A petrol tank sits inside the closed body of a drone, at its centre, and feeds the engine below. Datum: the body's underside, on the vertical axis.

- Hold at least 2.8 litres.
- Stand on six radial ribs, every 60°, whose tops between R 90 and R 123 are cut to suit. The ribs' upright posts begin at R 123 and carry 6 mm soft pads.
- A deck 100 mm up holds the tank down through 12 mm soft pads at R 100, squeezed by 1.5 mm.
- Outlet: down through a grommet of 34 mm bore on the axis, its rim 10 mm below the datum, closed by an expanding 30 mm bung that also carries all hoses.
- Up to 2.6 kPa of suction inside, at up to 40 °C.
- Little vapour may escape into the body.
- It enters through a 320 mm opening. Yearly need: 80.

Vapour decides the material: petrol passes through polyethylene but hardly through nylon, so the tank is PA6. Rotomoulding makes it seamless, and its only opening is the neck, cut open after moulding. No joint lies inside the body.

The tank is 236 mm across, which presses the pads at the posts by 1 mm a side. The floor is dished by 7° towards the neck, so the neck is the sump and the last fuel collects there when the aircraft is level. The neck is 34 mm outside and 30 inside, for grommet and bung.

Suction would pull a flat roof in. The roof therefore rises 9° towards the middle, with a large radius at its top, and the wall is 2 mm. Whether that holds at 40 °C with damp nylon is to be tested. Inside, it holds about 3.2 litres.

The model, in OpenSCAD:

```openscad
// Main tank. 3.2 litres, in nylon, which petrol hardly permeates. Its only opening is the neck, which is its sump and stands outside under the floor

$fn = 360;

BELLY_Z = 378;
BODY_EDGE = 6;
ARM_Z = 448;
RIB_CHORD = 8;
RIB_SCREW_Z = 26;
DECK_Z = ARM_Z + RIB_SCREW_Z + RIB_CHORD / 2;
TANK_D = 236;
TANK_DISH = 7;
TANK_CROWN = 9;
TANK_LIFT = 5;
TANK_EDGE = 8;
TANK_WALL = 2;
SUMP_DROP = 10;
TANK_APEX = 40;
TANK_APEX_R = 480;
NECK_D = 34;
NECK_CROWN = 7;
NECK_BLEND = 2;
PAD_R = 100;
DECK_PAD = [10, 16, 12];
DECK_PAD_SQUEEZE = 1.5;
ARC_STEPS = 20;

// Height of the main tank's dished underside over the belly.
function tank_floor(r) = TANK_LIFT + (r - NECK_D / 2) * tan(TANK_DISH);

function tank_roof(r) =
    DECK_Z - BELLY_Z - DECK_PAD[2] + DECK_PAD_SQUEEZE + (PAD_R - r) * tan(TANK_CROWN);

function unit(v) = v / norm(v);

// Points of the arc of radius r that rounds corner p between its neighbours a and b.
function fillet(a, p, b, r) =
    let (
        u = unit(a - p),
        v = unit(b - p),
        half = acos(u * v) / 2,
        centre = p + unit(u + v) * r / sin(half),
        from = p + u * r / tan(half) - centre,
        start = atan2(from[1], from[0]),
        sweep = -sign(cross(u, v)) * (180 - 2 * half)
    )
    [for (i = [0 : ARC_STEPS])
        let (angle = start + sweep * i / ARC_STEPS)
        centre + r * [cos(angle), sin(angle)]];

module half_outline() {
    neck = NECK_D / 2;
    rim = TANK_D / 2;
    crown = -SUMP_DROP - NECK_CROWN;
    points = [
        [0, crown],
        [neck, crown],
        [neck, tank_floor(neck)],
        [rim, tank_floor(rim)],
        [rim, tank_roof(rim)],
        [TANK_APEX, tank_roof(TANK_APEX)],
        [0, tank_roof(TANK_APEX)]
    ];
    radii = [0, BODY_EDGE, NECK_BLEND, TANK_EDGE, TANK_EDGE, TANK_APEX_R, 0];
    last = len(points) - 1;

    polygon([
        points[0],
        for (i = [1 : last - 1])
            each fillet(points[i - 1], points[i], points[i + 1], radii[i]),
        points[last]
    ]);
}

module main_tank_outline() {
    half_outline();
    mirror([1, 0]) half_outline();
}

module tank() {
    rotate_extrude()
        intersection() {
            difference() {
                main_tank_outline();
                offset(r = -TANK_WALL) main_tank_outline();
            }
            // right of the axis, and above the open end of the neck
            translate([0, -SUMP_DROP]) square([TANK_D, TANK_D]);
        }
}

tank();
```
